- Holds two AA cells (14.5 × 50.5 mm at most) on the right flank of a forearm cuff, and is the fixed half of the wrist hinge.
- Datum: the hinge axis where it meets the flank. x forward, z up, "out" away from the flank.
- Cuff: two 6 mm bosses, 7 mm long, at x −133.5 and −61.5, z 13.5.
- Rail: face at out 2, with a 7.9 mm journal to out 8. Two lugs, each 70° long between radii 7.4 and 12.6, reach out 10. They point straight up and down at mid-travel, and must stop at ±25°. A washer 0.6 mm high lies on the rail's face.
- Hinge cap: screwed to the journal, it keeps the knuckle on with four ribs, which reach back to the bearing's end at out 8, within a 6.5 mm radius. Its 29.7 mm rim lies at out 16, and its 25.7 mm skirt reaches back to out 14.6.
- Contacts: plates 12 × 10.8 × 0.4 mm with 0.7 mm dimples, and springs 5 mm long when fitted. A keeper lies on the bay's top, at out 12, under the screws that go into the cuff's bosses.
- Fuse: a strap 21 × 5 × 0.9 mm behind the two rear plates, which it links.
- Wires: two of 1 mm, from the front plates to a 4 mm hole in the cuff at x −61.5, z 2.5.
- Cover: M3 screws at x −139.5 and −55.5, z −6.5, undone often.
- Hinge load: 3 N and 0.5 N m.
- 40,000 a year.

One ABS moulding does both jobs, so the hinge load goes straight from the knuckle into the floor that is screwed to the cuff. It opens along the hinge axis and needs no slide.

The journal runs in an 8.15 mm bore. Round it lies a ring-shaped well for the lugs, crossed by two blocks of 180 − 70 − 50 = 60°. They set the travel, and also carry the bearing. At a 10 mm radius each takes 0.5/(2 × 0.010) = 25 N. They are hollow, with end walls of about 2 mm, to avoid sink marks.

The floor is 1.2 mm thick under the cells and 3.6 mm behind the neck, where ribs help it to carry the hinge.

The cell bay is 56.8 mm long: cell, spring, dimple and two plates. Slots hold the plates, and their lips keep a reversed cell off the dimple. The cover's screws are undone often, so their bosses are bored 4 mm for brass M3 inserts.

The model, in build123d:

```python
"""Right pod base, drawn in side view: x forward, y up, z out. The hinge axis is at x -145.5, y 62.5, and the flank at z 46."""

import math
from build123d import *

WALL, THIN = 2.0, 1.6
DRAFT, SLIM = math.tan(math.radians(1)), math.tan(math.radians(0.6))  # on shells; on ribs, bosses and deep cores
PLAY = 0.25  # on the diameter of a plain pivot
BOSS_R = 3.0
CLEAR_R = 1.6
STOUT = 2.4  # walls that carry the wrist's stops
FLANK = 46
POD_X = -243
POD_Z = 64
POD = [(-297, 43, 4), (-186.5, 43, 4), (-186, 66, 20), (-198, 88, 14), (-287, 88, 12), (-297, 68, 20)]
POD_SCREWS = [(POD_X + x, 56) for x in (-42, 42)]
POD_MOUNTS, MOUNT_TOP = [(POD_X + x, 76) for x in (-36, 36)], 53
POD_FLOOR = FLANK + 1.2
POD_POST = 53.2
POD_WIRE = (POD_X + 36, 65)
INSERT_R = 2
CELL_L = 50.3
CELL_PITCH = 15.4
CONTACT_T = 0.4
CONTACT_W = 12
CONTACT_H = 10.8
CELL_SPRING = 5
DIMPLE_H = 0.7
FUSE_L = 21
FUSE_W = 5
BAY = CELL_L + CELL_SPRING + DIMPLE_H + 2 * CONTACT_T
BAY_TOP = POD_FLOOR + CONTACT_H
WAVE_HIGH = 0.6  # working height, as drawn
WRIST, WRIST_SWING, KNUCKLE_R, JOURNAL_R = (-145.5, 62.5), 25, 15, 3.95
RAIL_OUT = 48
KNUCKLE_OUT = 62
KNUCKLE_BORE = 13.2
KNUCKLE_FLOOR = 5.4
STOP_IN, STOP_OUT, STOP_TOP, STOP_ARC, STOP_AIMS = 7.4, 12.6, 56, 70, (-90, 90)  # two lugs on each rail, between two in the knuckle
KNUCKLE_IN = RAIL_OUT + WAVE_HIGH


def join(*solids):
    add(list(solids))


def cut(*solids):
    add(list(solids), mode=Mode.SUBTRACT)


def rect(x0, x1, y0, y1, r=0):
    return [(x0, y0, r), (x1, y0, r), (x1, y1, r), (x0, y1, r)]


def polar(r, degrees, at=(0, 0)):
    return at[0] + r * math.cos(math.radians(degrees)), at[1] + r * math.sin(math.radians(degrees))


def corners(outline, z, inset, insets):
    """Start, end, centre and turn of each corner, moved inward by inset. A radius that any of the insets uses up is left sharp."""
    if sum(a[0] * b[1] - a[1] * b[0] for a, b in zip(outline, outline[1:] + outline[:1])) < 0:
        outline = outline[::-1]
    points, found = [Vector(p[0], p[1], z) for p in outline], []
    for k, point in enumerate(points):
        u, v = (point - points[k - 1]).normalized(), (points[(k + 1) % len(points)] - point).normalized()
        n, m = Vector(-u.Y, u.X), Vector(-v.Y, v.X)
        turn, r = math.atan2(u.cross(v).Z, u.dot(v)), (*outline[k], 0)[2]
        side, tip = math.copysign(1, turn), point + (n + m) * (inset / (1 + n.dot(m)))
        r = r - side * inset if r and all(r - side * d > 0.15 for d in insets) else 0
        run = r * math.tan(abs(turn) / 2)
        found.append((tip - u * run, tip + v * run, tip - u * run + n * (side * r), math.degrees(turn) if r else 0, v))
    for (_, end, _, _, v), (start, *_) in zip(found, found[1:] + found[:1]):
        assert (start - end).dot(v) > 1e-4, f"the side after {end} is used up"
    return [c[:4] for c in found]


def stack(outline, *levels):
    """An outline extruded through levels (z, inset): draft and chamfers in one feature, with true planes and cones."""
    rings, faces = [corners(outline, z, d, [d for _, d in levels]) for z, d in levels], []
    for low, high in zip(rings, rings[1:]):
        for k, (start, end, centre, turn) in enumerate(low):
            if turn:
                faces.append(Face.revolve(Edge.make_line(start, high[k][0]), abs(turn), Axis(centre, (0, 0, turn))))
            faces.append(Face(Wire.make_polygon([low[k - 1][1], start, high[k][0], high[k - 1][1]])))
    for ring in (rings[0], rings[-1]):
        edges = []
        for k, (start, end, centre, turn) in enumerate(ring):
            edges.append(Edge.make_line(ring[k - 1][1], start))
            if turn:
                edges.append(Edge.make_three_point_arc(start, centre + (start - centre).rotate(Axis.Z, turn / 2), end))
        faces.append(Face(Wire(edges)))
    return Solid(Shell(faces))


def block(outline, root, tip, edge=0, draft=SLIM, inset=0):
    """A pad or pocket that has its size at z = root and narrows toward z = tip, where its edge may be chamfered."""
    up, taper = math.copysign(1, tip - root), inset + (abs(tip - root) - edge) * draft
    return stack(outline, (root, inset), *([(tip - up * edge, taper)] if edge else []), (tip, taper + edge))


def blend(solid, r, foot=None):
    """The solid with its sharp edges rounded, but for those at z = foot."""
    solid, sides = solid.solid(), {}
    for face in solid.faces():
        for edge in face.edges():
            sides.setdefault(edge, []).append(face.normal_at(edge @ 0.5))
    sharp = [edge for edge, normals in sides.items() if normals[0].dot(normals[-1]) < 0.97]
    return solid.fillet(r, [edge for edge in sharp if foot is None or any(abs((edge @ u).Z - foot) > 0.01 for u in (0, 0.5, 1))])


def turned(profile, at=(0, 0), start=0, angle=360):
    """A profile (r, z) revolved about the upright through at."""
    with BuildPart(mode=Mode.PRIVATE) as feature:
        with BuildSketch(Plane((*at, 0), x_dir=(*polar(1, start), 0), z_dir=(*polar(1, start - 90), 0))):
            Polygon(*profile, align=None)
        revolve(axis=Axis((*at, 0), (0, 0, 1)), revolution_arc=angle)
    return feature.solid()


def post(at, r, root, tip, edge=0):
    """A drafted boss, or the hole of a core pin, with radius r at its tip."""
    up = math.copysign(1, tip - root)
    return turned([(0, root), (r + abs(tip - root) * SLIM, root), *([(r, tip - up * edge)] if edge else []), (r - edge, tip), (0, tip)], at)


def pin(at, r, root, tip, edge=0):
    """A straight pin or hole, with a lead-in at its tip."""
    up = math.copysign(1, tip - root)
    return turned([(0, root), (r, root), *([(r, tip - up * edge)] if edge else []), (r - edge, tip), (0, tip)], at)


def sector(r0, r1, root, tip, at, aim, arc):
    """A drafted piece of a ring, arc degrees long about aim."""
    lean = abs(tip - root) * SLIM
    ring = turned([(r0, root), (r1, root), (r1 - lean, tip), (r0 + lean, tip)], at, aim - 90, 180)
    return ring & block([at, *(polar(3 * r1, aim + turn, at) for turn in (-arc / 2, 0, arc / 2))], root, tip)


wx, wz = WRIST
steps = [(rect(-194, -180.5, wz - 14, wz + 14, 4), FLANK, 60.5), (rect(-186, -176.5, wz - 11, wz + 11, 3), FLANK, 59.4)]
lanes = [POD_Z - CELL_PITCH / 2, POD_Z + CELL_PITCH / 2]
x0, x1, wall_top, rim = POD_X - BAY / 2, POD_X + BAY / 2, BAY_TOP, KNUCKLE_OUT - 0.3
with BuildPart() as base:
    join(block(POD, FLANK, POD_FLOOR, inset=THIN + 0.4), *(blend(block(*step), 1.8, foot=FLANK) for step in steps), block(rect(-182, -157, wz - 8, wz + 8), KNUCKLE_IN, 58.4, 2.6),
         turned([(0, KNUCKLE_IN), (KNUCKLE_R + 0.1, KNUCKLE_IN), (KNUCKLE_R - 0.14, rim), (0, rim)], WRIST))
    # thicker floor and ribs behind the neck, and a rib to the rear mount
    join(block([(-213.5, 45.4), (-192, 45.4), (-192, 72), (-195.2, 77), (-203, 82), (-213.5, 82)], FLANK, POD_FLOOR + STOUT),
         *(block(rect(x, -192.2, z - 1.6, z + 1.6), POD_FLOOR, 57) for x, z in ((-214, 50.2), (-197.4, POD_SCREWS[1][1]), (-203.8, 73.5))),
         block(rect(POD_MOUNTS[0][0] + 2, x0 - 1, 75.6, 79.6), POD_FLOOR - 0.1, MOUNT_TOP + 1))
    cut(block(rect(-191.4, -183.1, wz - 11.2, wz + 11.2, 2.4), FLANK - 1, 58, 0.8), block(rect(-186, -179.1, wz - 8.2, wz + 8.2, 1.5), FLANK - 1, 56.9, 0.8),
        block(rect(-182, -161, wz - 5.4, wz + 5.4), FLANK - 1, 56, 1.7))
    # knuckle: bearing, and two hollow blocks that stop the rail's lugs
    floor = KNUCKLE_IN + KNUCKLE_FLOOR
    well = [(0, floor), (STOP_IN - 0.37, floor), (STOP_IN - 0.3, KNUCKLE_IN - 0.1), (KNUCKLE_BORE - (rim - KNUCKLE_IN) * DRAFT, KNUCKLE_IN - 0.1), (KNUCKLE_BORE, rim), (0, rim)]
    cut(turned(well, WRIST), pin(WRIST, JOURNAL_R + PLAY / 2, 40, floor + 1))
    arc = 180 - STOP_ARC - 2 * WRIST_SWING
    join(*(sector(STOP_IN - 0.6, KNUCKLE_BORE + 0.5, KNUCKLE_IN, STOP_TOP + 0.2, WRIST, aim + 90, arc) for aim in STOP_AIMS))
    cut(*(sector(STOP_IN + 1.4, STOP_OUT - 0.2, STOP_TOP + 0.3, KNUCKLE_IN + STOUT, WRIST, aim + 90, arc - 24) for aim in STOP_AIMS))
    # bay for two AA cells, with slots for the contacts, whose lips keep a reversed cell off the dimple
    join(block(rect(x0 - 1.6, x1 + 1.6, POD_Z - CELL_PITCH - 1.1, POD_Z + CELL_PITCH + 1.1, 1), POD_FLOOR - 0.1, wall_top))
    lip, half = CONTACT_T + 1.12, CONTACT_W / 2
    cut(block(rect(x0 + lip, x1 - lip, POD_Z - CELL_PITCH + 0.25, POD_Z + CELL_PITCH - 0.25), wall_top + 0.1, POD_FLOOR))
    for x, way, y in [(x, way, y) for x, way in ((x0, 1), (x1, -1)) for y in lanes]:
        cut(stack(rect(x, x + way * (CONTACT_T + 0.05), y - half - 0.05, y + half + 0.05), (POD_FLOOR, 0), (wall_top + 0.1, -0.11)),
            block(rect(x + way * 0.1, x + way * 3, y - half + 1.2, y + half - 1.2), wall_top + 0.1, POD_FLOOR))
    cut(*(block(rect(x1 - 1, x1 + 3, y - 1.2, y + 1.2), wall_top + 0.1, wall_top - 3) for y in lanes),
        block(rect(x0 - 3, x0 + 0.25, POD_Z - FUSE_L / 2 - 0.4, POD_Z + FUSE_L / 2 + 0.4), wall_top + 0.1, wall_top - FUSE_W - 0.3))
    join(block(rect(x0 + 9, x1 - 9, POD_Z - 0.6, POD_Z + 0.6), POD_FLOOR - 0.1, POD_FLOOR + 3.5))
    join(*(post(at, BOSS_R + 1.5, POD_FLOOR - 0.1, MOUNT_TOP + WALL) for at in POD_MOUNTS), *(post(at, INSERT_R + 2.3, POD_FLOOR - 0.1, POD_POST) for at in POD_SCREWS))
    cut(*(post(at, BOSS_R + 0.12, FLANK - 1, MOUNT_TOP) for at in POD_MOUNTS), *(pin(at, CLEAR_R, FLANK, 60) for at in POD_MOUNTS),
        *(pin(at, INSERT_R, POD_POST + 0.1, POD_FLOOR + 0.2) for at in POD_SCREWS), post(POD_WIRE, 2.4, 52, 45))

result = base.part
```
